To stop a mixer's head from spinning while it circles, its arm is tied to a fixed pillar. You are designing the tie.

The pillar and the peg on the arm are parallel, both 5.3 mm thick, and 31.1 mm apart; take the pillar as the origin. The peg moves 1.5 mm to each side, up to 3,200 times a minute, and slides 2.5 mm along its own axis when the head is pressed. Nothing may knock. For both ends we buy rubber grommets that fit an 8 mm hole in 1.5 mm sheet; their flanges are 12 mm across.

When a user screws the head tight, with 0.5 N m on a 38 mm arm, the tie sees 13 N, as push or pull. A rubber boot on the inner side leaves 11 mm from the line between the pivots. It is needed 10,000 times a year, in a closed but sometimes damp case.

With the grommets given, this is a flat strip with two eyes, pierced and blanked on a stamping die. The sheet is 1.5 mm DC01, as the grommets ask, and zinc-plated against damp.

The eyes are 8 mm wide and 31.1 mm apart. The strip is 13 mm wide with round ends, so the 12 mm flanges lie fully on steel, and its edge stays 4.5 mm from the boot. Beside each eye 2 × 2.5 mm of width remains, or 7.5 mm². The 13 N makes 1.7 MPa there, so strength decides nothing; the flanges do.

I leave the strip flat and without ribs. The rubber takes up the small swing and lets the peg slide, and the steel touches neither pivot.

The part in build123d (millimetres):

```python
"""Link. Its eyes hold rubber grommets, so that it swings without a knock."""

import math
from build123d import *

AXIS_Y, THROW = -31, 1.5  # half the 3 mm orbit
PILLAR_AT = (39, 0)
ARM_L = 38
LINK_T = 1.5
LINK_W = 13
EYE_D = 8
PEG_AT = (ARM_L - THROW, AXIS_Y)
LINK_L = math.dist(PILLAR_AT, PEG_AT)

with BuildPart() as link:
    with BuildSketch():
        with Locations((-LINK_L / 2, 0)):
            SlotCenterToCenter(LINK_L, LINK_W)
        with Locations((0, 0), (-LINK_L, 0)):
            Circle(EYE_D / 2, mode=Mode.SUBTRACT)
    extrude(amount=LINK_T)

result = link.part
```
